Between a robot's wrist flange and the bearing of its tool face, this part encloses a strain-wave gear in grease. From the flange's face, a fixed gear ring 70 mm across stands 3 mm proud and is held to the part by twelve M3 from behind, on a 62 circle; a thin cup 51 mm across turns inside up to 19 mm. Round the gear ring, an O-ring of 1 mm cord lies in a groove 0.75 mm deep in the flange's face. At 24 mm sits the bearing's outer ring, 86 mm across, with a spigot 66 mm wide and 2 long over an O-ring of 2 mm cord, and eight M3 on a 78 circle run from that ring through to the flange. The joint passes 40 N·m at the peak, in dusty halls. The grease must be renewable without opening the wrist; 1,500 a year.

Every seat is round and on one axis, so this is a ring turned from hollow 6061-T6 bar and anodised. It is 86 mm across, flush with the bearing, and 24 long.

A 70.02 mm recess, 3 deep, centres it on the gear ring. The flat end round that recess closes the flange's groove and squeezes the 1 mm O-ring into 0.75. At the other end a 66.02 mm recess takes the bearing's spigot. It is 3.5 mm deep for a spigot of 2, so the 2 mm O-ring is squeezed into 1.5. Between them the bore is 55 mm, which leaves 2 mm round the turning cup and enough wall for the threads.

The M3 screws can pull about 2.2 kN each in aluminium. Eight on a 39 mm radius with 0.15 friction hold 100 N·m, and the twelve on 31 mm hold 120, against 40.

Two M6 holes face each other through the 15.5 mm wall. Fresh grease goes in at one and old grease leaves by the other.

The model, in CadQuery:

```python
"""J6 adapter. z runs toward the tool from the wrist's bending axis; the flange's face lies at z = 62."""

from math import radians, tan
import cadquery as cq

WRIST = 100
PITCH = {3: 0.5, 4: 0.7, 5: 0.8, 6: 1, 8: 1.25, 10: 1.5, 12: 1.75, 16: 2}
CLEAR = {3: 3.4, 4: 4.5, 5: 5.5, 6: 6.6, 8: 9, 10: 11, 12: 13, 16: 18}
DRILL_POINT = 140
FLANGE_FACE = 62
SPLINE_D = 70
SPLINE_X = (56, 65)
SPLINE_BOLTS = (31, 15, 360, 12)  # radius, first angle, span, count
J6_D, J6_RING_X, J6_BOLTS = 86, (86, WRIST - 6), (39, 22.5, 360, 8)
LEAD = 0.2  # chamfer on each outer corner

# turned shape, as (radius, z)
outer = J6_D / 2
spline_seat = (SPLINE_D + 0.02) / 2
bore = 55 / 2
ring_seat, ring_floor = 66.02 / 2, 82.5
end = J6_RING_X[0]

body = (
    cq.Workplane("XZ")
    .polyline([
        (outer - LEAD, FLANGE_FACE),
        (outer, FLANGE_FACE + LEAD),
        (outer, end - LEAD),
        (outer - LEAD, end),
        (ring_seat + LEAD, end),
        (ring_seat, end - LEAD),
        (ring_seat, ring_floor),
        (bore + LEAD, ring_floor),
        (bore, ring_floor - LEAD),
        (bore, SPLINE_X[1] + LEAD),
        (bore + LEAD, SPLINE_X[1]),
        (spline_seat, SPLINE_X[1]),
        (spline_seat, FLANGE_FACE + LEAD),
        (spline_seat + LEAD, FLANGE_FACE),
    ])
    .close()
    .revolve(360, (0, 0), (0, 1))
)

# clearance holes for the J6 bolts
bolt_holes = (
    cq.Workplane("XY", origin=(0, 0, FLANGE_FACE))
    .polarArray(*J6_BOLTS)
    .circle(CLEAR[3] / 2)
    .extrude(end - FLANGE_FACE)
)

# blind M3 threads for the spline's bolts, with the tap drill's point
thread, depth = 3, 8.5
core = thread - PITCH[thread]
deep = depth + 2 * PITCH[thread]
tapped_hole = (
    cq.Workplane("XZ")
    .polyline([
        (0, 0),
        (thread / 2, 0),
        (thread / 2, depth),
        (core / 2, depth),
        (core / 2, deep),
        (0, deep + core / 2 / tan(radians(DRILL_POINT / 2))),
    ])
    .close()
    .revolve(360, (0, 0), (0, 1))
    .val()
)
spline_holes = (
    cq.Workplane("XY", origin=(0, 0, SPLINE_X[1]))
    .polarArray(*SPLINE_BOLTS)
    .eachpoint(lambda loc: tapped_hole.moved(loc))
)

# grease in and out
plugs = (
    cq.Workplane("YZ", origin=(0, 0, 76))
    .circle(6 / 2)
    .extrude(J6_D / 2 + 0.2, both=True)
)

result = body.cut(bolt_holes).cut(spline_holes).cut(plugs)
```
